Two of these carry the rubber tyres of a 0.6 kg mopping robot, which makes 400,000 a year. Sizes run from the wheel's mid-plane, with outboard positive.

- Axle: 3 mm stainless, knurled at its end, which lies at +3.4 mm. The hub is pushed on by hand press and must find its own depth.
- Tyre: soft, 32 mm across and 10 mm wide, with a 26.4 mm bore. A groove inside it, 0.6 mm deep and 3.7 mm wide at its mouth, runs round the middle. The tyre is stretched on and must not walk off.
- Load: 2.4 N of weight, 27 N when a hand presses on the robot, and up to 173 mN m if this wheel alone jams.
- Surroundings: mop water and lint. The wheel well leaves 12 mm of width.

I need a rigid core that grips both a knurl and a soft ring, and ABS does that at moulding cost. The mould parts in the middle plane, exactly on the crest of the bead that fills the tyre's groove, so the bead needs no slide.

The rim is 27 mm across, which stretches the tyre by 0.6 mm on its diameter. A 1.6 mm web joins rim and boss, with six ribs on each side; solid, the hub would sink and run out of true.

The bore is 2.97 mm, a light press on the knurl. It is blind and ends at +3.4 mm, so the axle's end sets the depth and the outer face stays closed to water. It is 8.4 mm deep; less the 0.3 mm lead-in at its mouth and the 0.4 mm one on the axle's end, the grip is 7.7 mm long. At 173 mN m the knurl shears the plastic at about 1.6 MPa, far below what ABS bears.

The part in FreeCAD (millimetres):

```python
"""Wheel hub."""

import math
import FreeCAD as App
import Part
from FreeCAD import Vector

WALL = 1.6
RIB = 1.0  # at its tip
DRAFT = 1
WHEEL_W = 10
HUB_R = 13.5
AXLE_D = 3
AXLE_PRESS = 0.03


def lean(height, angle=DRAFT):
    """How far a drafted wall leans over a height."""
    return abs(height) * math.tan(math.radians(angle))


def turned(points):
    """Revolves a profile of (r, z) about Z."""
    corners = [Vector(r, 0, z) for r, z in points]
    profile = Part.Face(Part.makePolygon(corners + corners[:1]))
    return profile.revolve(Vector(0, 0, 0), Vector(0, 0, 1), 360)


def pin_hole(d, mouth, end, lead_in):
    """Straight hole that a pin forms, from the mouth up to the end."""
    pin = Part.makeCylinder(d / 2, end - mouth, Vector(0, 0, mouth))
    return pin.fuse(Part.makeCone(d / 2 + lead_in, d / 2, lead_in, Vector(0, 0, mouth)))


def spokes(r0, r1, count, root, tip, t=RIB, draft=DRAFT):
    """Straight drafted ribs, t thick at their tips, each from r0 to r1."""
    sections = []
    for z, more in ((root, lean(tip - root, draft)), (tip, 0)):
        x0, x1, y = r0 - more, r1 + more, t / 2 + more
        sections.append(Part.makePolygon([
            Vector(x0, -y, z), Vector(x1, -y, z), Vector(x1, y, z), Vector(x0, y, z), Vector(x0, -y, z)]))
    rib = Part.makeLoft(sections, True, True)
    return [rib.rotated(Vector(0, 0, 0), Vector(0, 0, 1), 360 * k / count) for k in range(count)]


half, more = WHEEL_W / 2, lean(WHEEL_W / 2)
side = [(3.3, half), (3.3 + more, WALL / 2), (HUB_R - WALL - more, WALL / 2), (HUB_R - WALL, half),
        (HUB_R - 0.4, half), (HUB_R, half - 0.8), (HUB_R, 1.8), (HUB_R + 0.55, 0.9)]
hub = turned([(0, half), *side, (HUB_R + 0.6, 0), *[(r, -z) for r, z in side[::-1]], (0, -half)])
for way in (-1, 1):
    hub = hub.multiFuse(spokes(3, HUB_R - 1, 6, way * WALL / 2, way * (half - 1))).removeSplitter()
hub = hub.cut(pin_hole(AXLE_D - AXLE_PRESS, -half, half - WALL, 0.3))  # blind: it stops on the axle's end

result = hub
Part.show(result)
```
